Rear half of a phone clamp's box. It swivels on the stand and houses the jaws' sprung rods. Distances are forward from the swivel face; x, z from its centre.

- Swivel: flat face 20 mm across, spigot 6.2. A 12 mm keeper disc at 2.7 and a wave spring, 0.5 thick when fitted, pull the faces together with 40 N.
- Detent: a 2 mm ball at radius 8.3 rolls on the swivel face, backed by a 1.9 mm spring seated at 7.8.
- Rods: 2 mm, in the plane at 5.8. The right jaw's lie at z +14 and −9, the left jaw's at −14 and +9.
- Rod heads, 4 x 0.9, move 16 mm, from x −17 for the right jaw; springs 3.2 across press up to 13 N each.
- The jaws close to 59.6 mm apart.
- Cover: joins at 5.8, four 2 mm screws.
- Rods must stay put before the cover is on. 100,000 a year.

Four rods have to pass each other in a shallow box, so each gets its own lane. A lane is 4.2 mm wide where it guides the head and 3.4 mm round the spring, and the step between them stops the jaw at full opening. The box is 38 x 36.4 mm with 2 mm walls.

The rods leave through closed eyes, 2.2 mm in bore, that stand above the joint plane. A rod pushed in at a slant drops its head into the lane and stays there, so one person can load all four.

At the back a round boss, 27 mm across, forms the swivel face. The web behind the wave spring is 2.2 mm thick, and the bore is 0.25 mm wider than the spigot. A tube guides the ball and its spring. Four bosses take the cover's screws.

It is moulded in ABS, parted on the rods' plane, with side slides for the eyes.

The model, in CadQuery:

```python
"""Clamp block. y runs forward, and the swivel face lies at y = 7.7: take 7.7 off a y to get the brief's distance."""

import cadquery as cq
from math import copysign, radians, tan

DRAFT = 1.0
FINE = 0.6
PILOT = 1.6
BOSS = 4.6
SWIVEL_Y = 7.7
SWIVEL_D = 27
BLOCK_W = 38
BLOCK_H = 36.4
BLOCK_Y = 9.2
ROD_Y = 13.5
BLOCK_WALL = 2
SPIGOT_D = 6.2
WAVE_Y = 9.9
KEEPER_D = 12
DETENT_R = 8.3
DETENT_BALL = 2
DETENT_SEAT = 15.5
CLAMP_SCREW_X = 13.4
CLAMP_SCREW_Z = 3.2
CLAMP_BOSS_Y = 15.8
ROD_D, ROD_LANES = 2, (14, -9)
ROD_HEAD_D = 4
ROD_HEAD_T = 0.9
ROD_PLAY = 0.2
LANE_WALL = 1.2
ROD_EYE_W = 4.4
ROD_EYE_H = 2.2
JAW_SPRING = dict(wire=0.45, outer=3.2, active_coils=30, free_length=36.5)
PHONE_W = 68
GRIP_MIN = 63
GRIP_MAX = 95
JAW_IN, JAW_OUT = (PHONE_W - GRIP_MIN) / 2, (GRIP_MAX - PHONE_W) / 2
ROD_END = JAW_IN + BLOCK_WALL - BLOCK_W / 2
FRONT, BACK, RIGHT, LEFT = (0, 1, 0), (0, -1, 0), (1, 0, 0), (-1, 0, 0)
SIDES = (1, -1)


def rib(at, way, w, h, length):
    """A rib, or a pocket if it is cut."""
    plane = cq.Plane(origin=at, xDir=RIGHT, normal=way)
    return cq.Workplane(plane).rect(w, h).extrude(length, taper=FINE)


def peg(at, way, d, length, angle=FINE):
    """A round boss, or a hole if it is cut."""
    pnt, axis = cq.Vector(*at), cq.Vector(*way)
    if angle:
        solid = cq.Solid.makeCone(d / 2, d / 2 - length * tan(radians(angle)), length, pnt, axis)
    else:
        solid = cq.Solid.makeCylinder(d / 2, length, pnt, axis)
    return cq.Workplane(obj=solid)


def pilot_hole(at, way, d, depth):
    """The hole for a thread-forming screw, with its lead-in."""
    return peg(at, way, d + 0.05, depth).union(peg(at, way, d + 0.6, 0.35, 45))


def clamp_screws():
    return [(a * CLAMP_SCREW_X, b * CLAMP_SCREW_Z) for a in SIDES for b in SIDES]


def clamp_tray():
    """The back half of the clamp's box, from the rods' plane to its outer face. Each rod has a walled lane: wide where it guides the head, then a stop, then narrow round the spring."""
    depth = ROD_Y - BLOCK_Y - BLOCK_WALL
    floor, end, stop = ROD_Y - depth, BLOCK_W / 2 - BLOCK_WALL, ROD_END + JAW_OUT + ROD_HEAD_T
    wide, narrow = ROD_HEAD_D + ROD_PLAY, JAW_SPRING["outer"] + ROD_PLAY
    outline = cq.Sketch().rect(BLOCK_W, BLOCK_H).vertices().fillet(1.2)
    tray = (
        cq.Workplane("XZ", origin=(0, ROD_Y, 0))
        .placeSketch(outline)
        .extrude(depth + BLOCK_WALL, taper=DRAFT)
        .faces("<Y")
        .edges()
        .fillet(0.4)
    )
    tray = tray.cut(rib((0, ROD_Y, 0), BACK, 2 * end, -2 * ROD_LANES[1] - wide - 2 * LANE_WALL, depth))
    for side, out in zip(SIDES, (RIGHT, LEFT)):
        for z in ROD_LANES:
            for x0, x1, w in ((-end, stop, wide), (stop + 1.6, end, narrow)):
                x = side * (x0 + x1) / 2
                tray = tray.cut(rib((x, ROD_Y, side * z), BACK, x1 - x0, w, depth))
                tray = tray.union(rib((x, floor, side * z), FRONT, x1 - x0 + 0.4, 1.2, depth - w / 2))
            tray = tray.cut(peg((side * (stop - 0.1), ROD_Y, side * z), out, narrow - 0.04, 1.8, 0))
    return tray


def rod_eyes():
    return [(side * (BLOCK_W - BLOCK_WALL) / 2, ROD_Y, side * z) for side in SIDES for z in ROD_LANES]


swivel = peg((0, BLOCK_Y, 0), BACK, SWIVEL_D, BLOCK_Y - SWIVEL_Y, 5).faces("<Y").edges().fillet(0.7)
block = clamp_tray().union(swivel)

for x, z in clamp_screws():
    block = block.union(peg((x, BLOCK_Y + 1, z), FRONT, BOSS - 0.2, CLAMP_BOSS_Y - BLOCK_Y - 1))
    block = block.cut(pilot_hole((x, CLAMP_BOSS_Y, z), BACK, PILOT, 5.3))

block = block.union(peg((DETENT_R, BLOCK_Y + 1, 0), FRONT, 4.4, DETENT_SEAT - BLOCK_Y - 1))
block = block.cut(peg((DETENT_R, DETENT_SEAT, 0), BACK, DETENT_BALL + 0.35, DETENT_SEAT - SWIVEL_Y))

for at in rod_eyes():  # closed eyes hold each rod and its spring by themselves until the cover is on
    block = block.union(rib(at, FRONT, BLOCK_WALL, ROD_EYE_W, ROD_EYE_H))

# The holes in which the rods run.
for x, y, z in rod_eyes():
    start = (x - copysign(BLOCK_WALL / 2 + 0.1, x), y, z)
    block = block.cut(peg(start, RIGHT if x > 0 else LEFT, ROD_D + ROD_PLAY, 4 * BLOCK_WALL, 0))

block = (
    block.cut(peg((0, WAVE_Y, 0), FRONT, KEEPER_D + 0.3, ROD_Y - WAVE_Y, -FINE))
    .cut(peg((0, SWIVEL_Y, 0), FRONT, SPIGOT_D + 0.25, 3, 0))
    .cut(peg((0, SWIVEL_Y, 0), FRONT, SPIGOT_D + 0.85, 0.35, 45))
)

result = block
```
